- Carries one earpiece of a headphone and sets its height and swivel.
- Datum: guide axis, 0.5 mm below the guide's lower end; y up, z away from the head.
- Guide: from y = 0.5 to 39, 3.8 mm deep over a flat face, with a crest of 1.8 mm inside radius. The rod needs about 0.3 mm of play.
- Travel from the middle setting: 6 mm up, 20 mm down, and 20° of turn each way. At least 20 mm must stay guided.
- A 1.5 mm spring pin, standing outward, meets the guide's stops with its centre at y = 9.95 and 35.95.
- Lower end: joins the back of a fork strip 6.5 mm high. At the middle setting that face is centred at y = -35, z = -8.7 and faces outward and 15° down.
- Load: 6 N outward at the ear, 51 mm below the datum when fully out.
- Oiled; skin moisture. 480 a year.

A round rod gives height and swivel in one joint. The 3.8 mm guide less its play makes it 3.5 mm. It is S355 wire, cut, bent once and cross-drilled. It is blackened only after it is brazed to the fork, since the oiled black would hinder the braze and the torch would spoil it.

The top reaches y = 41, so 20 mm is still in the guide at full reach. The straight runs 6 mm below the datum, which keeps the bend out of the guide when the rod is fully up. A 15° bend of 25 mm radius and a 27 mm leg then bring the rod flat against the fork, with 6.2 mm of contact for brazing above the end's chamfer.

The pin hole is 1.5 mm, at y = 29.95: the lower stop plus 20 mm of travel.

At 6 N the moment at the guide's mouth is 6 × 51.5 = 309 N mm, or 73 MPa in the full section. At the pin hole it has fallen to about 165 N mm on 1.57 mm³, which is 105 MPa against a yield of 355. Both ends are chamfered by 0.3 mm.

CAD program (CadQuery, mm):

```python
"""Slide rod."""

import math

import cadquery as cq

SLIDE_STOPS = (-20, 6)
ROD_D = 3.5
ROD_TOP, ROD_NECK, ROD_LEG = 41, 6, 27  # straights: above and below the datum, and after the bend
ROD_R, ROD_BEND, ROD_CHAMFER = 25, 15, 0.3
STOP_D = 1.5
SADDLE_Y = 6
TAB_W = 6.4
GATE_FOOT = SADDLE_Y + TAB_W / 2
STOP_Y = GATE_FOOT + STOP_D / 2 - SLIDE_STOPS[0]
BEND = math.radians(ROD_BEND)
ROD_KNEE = (-ROD_NECK - ROD_R * math.sin(BEND), -ROD_R * (1 - math.cos(BEND)))  # (y, z)
ROD_END = (ROD_KNEE[0] - ROD_LEG * math.cos(BEND), ROD_KNEE[1] - ROD_LEG * math.sin(BEND))

path = (
    cq.Workplane("YZ")
    .moveTo(ROD_TOP, 0)
    .lineTo(-ROD_NECK, 0)
    .tangentArcPoint(ROD_KNEE, relative=False)
    .lineTo(*ROD_END)
)
stop = cq.Workplane("XY").center(0, STOP_Y).circle(STOP_D / 2).extrude(ROD_D, both=True)

rod = (
    cq.Workplane("XZ", origin=(0, ROD_TOP, 0))
    .circle(ROD_D / 2)
    .sweep(path)
    .faces("%PLANE")
    .edges()
    .chamfer(ROD_CHAMFER)
    .cut(stop)
)

result = rod
```
